Fixed internal gear for a two-stage planetary gearbox, greased for life, in a robot's motors. Both stages run in this one part. We need 300,000 a year.

Datum: the DC motor's front face, measured along the axis toward the output.
- The motor's boss is 6.15 in diameter and 1.1 high. Its shaft passes through the middle.
- Planets: three in each stage, 11 teeth, module 0.5, 25° pressure angle, 2.5 wide, on a 5.25 radius. The suns have 10 teeth. The first stage lies at 1.4 to 3.9, the second at 5.6 to 8.1. A 14 mm carrier turns between them.
- The housing has two flat walls 21.1 apart, and leaves 20.8 the other way. Its stops are at 7.8.

At stall the gear must hold 0.11 N m without turning. The planets are PA6 and must not rub on the motor.

The tooth count follows from the planets: 10 + 2 x 11 = 32. As both stages have the same gears, one row of teeth 6.5 long serves both, and there is no second ring to line up.

Acetal runs well against the PA6 planets and moulds fine teeth accurately. They are formed on a plain core that pulls straight out toward the output end.

The outside is 20.6 in diameter, which leaves 1.7 behind the tooth roots. Two flats, 21.0 apart and 10 wide, bear on the housing's flat walls. They hold the 0.11 N m with about 11 N at their edges, so the ring needs no screw or glue.

At the motor end a 1.2 wall closes the ring and keeps the planets off the motor. Its 6.25 hole fits over the motor's boss and centres the ring on the shaft. With 7.7 of length before stops at 7.8, the ring is trapped with 0.1 to spare.

The tooth tips stand on 15.2, clear of the 14 mm carrier.

The part in CadQuery (millimetres):

```python
"""Ring gear. Z = 0 is its open end, toward the output; Z runs toward the DC motor, whose front face is at Z = 7.7."""

import math
import cadquery as cq

PLAY = 0.1  # in all, across the flats and on the diameter of the motor's boss
DRAFT = 0.5
ROOM = 10.55
RING_TEETH = 32
FINE_MODULE = 0.5
FINE_ANGLE = 25
FINE_ROOT = 1.2
RING_TIP = 0.8
FINE_BACKLASH = 0.04
CARRIER_H = 1.5
FACE_W = 2.5
RING_D = 20.6
RING_PAD = 10
RING_L = 2 * FACE_W + CARRIER_H
RING_END = 1.2
CAN_BOSS_D = 6.15


def polar(radius, degrees):
    return radius * math.cos(math.radians(degrees)), radius * math.sin(math.radians(degrees))


def tooth_angle(radius, teeth, module, angle, shift, backlash):
    """Half the angle that an involute tooth takes up at that radius."""
    pitch, alpha = module * teeth / 2, math.radians(angle)
    roll = math.acos(min(1, pitch * math.cos(alpha) / radius))
    return math.degrees((math.pi / 2 + 2 * shift * math.tan(alpha)) / teeth - backlash / (2 * pitch) + math.tan(alpha) - alpha - math.tan(roll) + roll)


def toothed(teeth, module, angle, shift, tip, root, backlash):
    """A spur gear's outline with a tooth on X."""
    pitch = module * teeth / 2
    low, high = pitch + (shift - root) * module, pitch + (shift + tip) * module
    flank = [(r, tooth_angle(r, teeth, module, angle, shift, backlash)) for r in (low, 0.6 * low + 0.4 * high, high)]
    (_, foot), (middle, waist), (_, crest) = flank
    step = 360 / teeth
    outline = cq.Workplane("XY").moveTo(*polar(low, -foot))
    for k in range(teeth):
        mid = k * step
        outline = (
            outline.threePointArc(polar(middle, mid - waist), polar(high, mid - crest))
            .threePointArc(polar(high, mid), polar(high, mid + crest))
            .threePointArc(polar(middle, mid + waist), polar(low, mid + foot))
            .threePointArc(polar(low, mid + step / 2), polar(low, mid + step - foot))
        )
    return outline.close()


# two flats key it in the housing
flat_x, flat_y = ROOM - PLAY / 2, RING_PAD / 2
round_x = math.sqrt((RING_D / 2) ** 2 - flat_y**2)
body = (
    cq.Workplane("XY")
    .moveTo(flat_x, -flat_y)
    .lineTo(flat_x, flat_y)
    .lineTo(round_x, flat_y)
    .threePointArc((0, RING_D / 2), (-round_x, flat_y))
    .lineTo(-flat_x, flat_y)
    .lineTo(-flat_x, -flat_y)
    .lineTo(-round_x, -flat_y)
    .threePointArc((0, -RING_D / 2), (round_x, -flat_y))
    .close()
    .extrude(RING_L + RING_END, taper=DRAFT)
)

teeth = toothed(RING_TEETH, FINE_MODULE, FINE_ANGLE, 0, FINE_ROOT, RING_TIP, -FINE_BACKLASH).extrude(RING_L)
boss = cq.Workplane("XY").circle((CAN_BOSS_D + PLAY) / 2).extrude(3 * RING_L / 2, both=True)

result = body.cut(teeth).cut(boss)
```
